Please close the front of a robot's gripper block. Four blackened M6 screws of class 12.9 hold the block to the robot, and their heads lie at the bottom of 16 mm wells, 115 mm deep, which would fill with chips and coolant.

The front face is 84 × 92 mm with 3 mm corner radii. Measured from its centre, the wells are at ±22.3 mm both ways, and two M4 threads are at 30 mm above and below. This face leads when the hand reaches into a lathe, so nothing should catch there. A fitter opens it whenever the hand is changed. 120 pieces a year.

The lid is a flat piece of 3 mm 5052 sheet, laser cut to 83.4 × 91.4 mm with 2.7 mm corners, 0.3 mm inside the block all round. At exactly the block's size an edge could still stand out by a tenth or two, where the cut or the threads are a little off. The lid's edges are broken by 0.3 mm with a brush, so that none catches on a lathe's door or chuck, or cuts the fitter. The block's own front edge shows round the lid, so its designer is asked to break that by 0.3 mm too.

Two countersunk M4 screws hold it, their heads flush with the front. The sheet's 3 mm takes their 9 mm countersinks and keeps the lid flat between them. The screws lie on the centre line, clear of all four wells, so the lid has no other openings.

It lies metal to metal on the block without a gasket. That keeps chips out of the wells but would not by itself hold back standing coolant, which would stay in them and rust the screws below. Screws of class 12.9 can then crack, and they alone hold the hand. So the lid goes on with a thin bead of non-hardening, coolant-proof sealant round each well, renewed whenever it has been opened. Two screws make it quick to open when the hand is changed.

The model, in build123d, leaves out the sealant:

```python
"""Hand lid."""

import math
from typing import NamedTuple
from build123d import *

UP = (0, 0, 1)
DOWN = (0, 0, -1)
LEAD_IN = 0.8
BRUSH_BREAK = 0.3  # of the cut edges that a hand meets, by a brush


class Thread(NamedTuple):
    pitch: float
    core: float
    clearance: float
    counterbore: float
    head: float
    key: float


METRIC = {3: Thread(0.5, 2.5, 3.4, 6.5, 5.5, 2.5), 4: Thread(0.7, 3.3, 4.5, 8, 7, 3), 5: Thread(0.8, 4.2, 5.5, 10, 8.5, 4), 6: Thread(1, 5, 6.6, 11, 10, 5),
          8: Thread(1.25, 6.8, 9, 14, 13, 6), 10: Thread(1.5, 8.5, 11, 18, 16, 8), 12: Thread(1.75, 10.2, 13.5, 20, 18, 10),
          14: Thread(2, 12, 15.5, 24, 21, 12), 16: Thread(2, 14, 17.5, 26, 24, 14)}


def at_z(z, points=((0, 0),)):
    return [(x, y, z) for x, y in points]


def axis(origin, z_dir, x_dir=None):
    """A place whose z runs along z_dir."""
    return Location(Plane(origin=origin, x_dir=x_dir, z_dir=z_dir))


class Holes(NamedTuple):
    """Equal holes: their mouths, the way the tool goes in, and their sizes."""
    points: list
    way: tuple
    d: float
    depth: float
    kind: str = "drill"  # drill, tap, ream, seat (bored to H7) or pocket
    blind: bool = True
    sink: float = 0  # depth of the counterbore
    sink_d: float = 0
    pitch: float = 0
    proud: float = 0  # the counterbore starts this far outside the mouth
    cone: float = 0  # diameter of the countersink

    @property
    def core(self):
        return METRIC[self.d].core if self.d in METRIC and self.pitch == METRIC[self.d].pitch else self.d - self.pitch

    @property
    def drilled(self):
        return self.depth + (math.ceil(2 * self.pitch) if self.blind else 0)

    def places(self, inward=0):
        return [axis(Vector(p) + Vector(self.way) * inward, -Vector(self.way)) for p in self.points]


def countersunk(points, way, size, through):
    return Holes(points, way, METRIC[size].clearance, through, "drill", False, cone=round(2.24 * size, 1))


def cutter(h):
    """What one hole takes away, along -z from its mouth."""
    r, top = h.d / 2, h.proud + 0.5
    if h.sink:
        line = [(h.sink_d / 2, top), (h.sink_d / 2, -h.sink), (r, -h.sink)]
    elif h.cone or h.kind == "seat":
        mouth = h.cone / 2 or r + LEAD_IN
        line = [(mouth, top), (mouth, 0), (r, r - mouth)]
    else:
        line = [(r, top)]
    line.append((r, -h.depth - (0 if h.blind else 0.5)))
    if h.kind == "tap" and h.blind:
        line += [(h.core / 2, -h.depth), (h.core / 2, -h.drilled)]
    return Solid.revolve(Face(Wire.make_polygon([(r, 0, z) for r, z in [(0, top), *line, (0, line[-1][1])]])), 360, Axis.Z)


def drill(*groups):
    """Cuts holes into the part that is being built."""
    for h in groups:
        with Locations(*h.places()):
            add(cutter(h), mode=Mode.SUBTRACT)


def outline(*points, plane=Plane.XY):
    """A sketch through points (x, y), or (x, y, radius) at a rounded corner."""
    with BuildSketch() as sketch:
        Polygon(*[p[:2] for p in points], align=None)
        for p in points:
            if len(p) > 2:
                fillet(sketch.vertices().sort_by_distance(p[:2])[0], p[2])
    face = sketch.face()
    return plane * (face if face.normal_at().Z > 0 else -face)


def oblong(x0, x1, y0, y1, radius=0):
    return outline(*[(*p, radius) if radius else p for p in ((x0, y0), (x1, y0), (x1, y1), (x0, y1))])


def prism(sketch, z0, z1, mode=Mode.ADD):
    extrude(Pos(0, 0, z0) * sketch, z1 - z0, dir=UP, mode=mode)


def rims(part):
    """The edges round a plate's two faces."""
    faces = part.faces().sort_by(Axis.Z)
    return [*faces[0].outer_wire().edges(), *faces[-1].outer_wire().edges()]


HAND_HALF = 42
HAND_HEIGHT = 46
HAND_LID = 3
HAND_LID_INSET = 0.3  # inside the block all round, so that no edge stands out
HAND_LID_OUTLINE = oblong(HAND_LID_INSET - HAND_HALF, HAND_HALF - HAND_LID_INSET, HAND_LID_INSET - HAND_HEIGHT, HAND_HEIGHT - HAND_LID_INSET, 3 - HAND_LID_INSET)
HAND_LID_PATTERN = [(0, -30), (0, 30)]
HAND_LID_HOLES = countersunk(at_z(HAND_LID, HAND_LID_PATTERN), DOWN, 4, HAND_LID)

with BuildPart() as part:
    prism(HAND_LID_OUTLINE, 0, HAND_LID)
    chamfer(rims(part), BRUSH_BREAK)
    drill(HAND_LID_HOLES)

result = part.part
```
